The bumper of a driverless floor scrubber bolts to an upright at the front of the frame. Design that upright. One per machine, 200 machines a year.

1. Heights are from the floor, widths from the machine's centre, depths from the upright's front face.
2. The frame plate's underside is at 300 mm. The upright hangs from it.
3. The bumper's flange lies against the front face, down to 125 mm. It has four M8 threads at 140 mm height, 110 and 320 mm to each side.
4. Two 5 mm corner plates meet the rear face 394 mm to each side.
5. The steered wheel drive swings past 36 mm behind the front face.
6. The machine can push against an obstacle with 1,900 N, at 150 mm height.
7. Wet floors, detergent, knocks.
8. Ties need two 10 mm holes, at 190 mm height, 330 mm to each side.

A flat plate does this: 800 × 177 × 5 mm, laser cut from S235. It reaches from the frame plate down to 123 mm, so the bumper's flange has support over its full height, and it runs about 3.5 mm past each corner plate to leave a land for the weld.

The push bends it about its top edge. 1,900 N × 150 mm over a section of 800 × 5² / 6 = 3,333 mm³ gives 86 MPa, against a yield of 235 MPa.

Being flat, it leaves 31 mm to the swinging wheel drive, and the M8 heads take 8 mm of that. Stiffening flanges would use up this room and need a brake.

The four bumper holes are 9 mm, which lets the M8 screws find their threads after welding. Two 10 mm holes stand at 190 mm height, 330 mm to each side. The plate is welded in and powder coated with the frame.

CAD program (build123d, mm):

```python
"""Front plate: the upright, in the machine's place. z is the height from the floor and x the width from the centre; the front face lies at y = -857 and looks to -y."""

from build123d import *

SILL_Z = 123
BASE_Z = 305
PLATE = 5
FRAME_Z = BASE_Z - PLATE
FRONT_PLATE_X = 400
FRONT_PLATE_Y = -857
SHELF_Z = 172
TIE_HOLE = (330, 190, 10)
CLEAR = {3: 3.4, 4: 4.5, 5: 5.5, 6: 6.6, 8: 9, 10: 11}
FORWARD = (0, -1, 0)
BACK = (0, 1, 0)
FOOT = (Align.CENTER, Align.CENTER, Align.MIN)


def facing(point, way):
    """A place whose z axis looks that way."""
    return Plane(point, x_dir=(0, 1, 0) if abs(way[0]) > 0.9 else Vector(1, 0, 0) - Vector(way) * way[0], z_dir=way).location


def mirrored(place):
    flip, plane = lambda v: Vector(-v.X, v.Y, v.Z), Plane(place)
    return Plane(flip(plane.origin), x_dir=-flip(plane.x_dir), z_dir=flip(plane.z_dir)).location


both = lambda *places: [*places, *map(mirrored, places)]


def drill(places, d, depth, above=0):
    """Round holes down from each place, in the part that is being built."""
    with Locations(*[at * Pos(0, 0, -depth) for at in places]):
        Cylinder(d / 2, depth + above, align=FOOT, mode=Mode.SUBTRACT)


def block(x, y, z, mode=Mode.ADD):
    """A box between these limits, in the part that is being built."""
    with Locations((sum(x) / 2, sum(y) / 2, sum(z) / 2)):
        Box(abs(x[1] - x[0]), abs(y[1] - y[0]), abs(z[1] - z[0]), mode=mode)


BUMPER_SCREWS = both(*[facing((x, FRONT_PLATE_Y + PLATE, SHELF_Z - 32), BACK) for x in (110, 320)])

with BuildPart() as plate:
    block((-FRONT_PLATE_X, FRONT_PLATE_X), (FRONT_PLATE_Y, FRONT_PLATE_Y + PLATE), (SILL_Z, FRAME_Z))
    drill(BUMPER_SCREWS, CLEAR[8], PLATE)
    drill(both(facing((TIE_HOLE[0], FRONT_PLATE_Y, TIE_HOLE[1]), FORWARD)), TIE_HOLE[2], PLATE)

result = plate.part
```
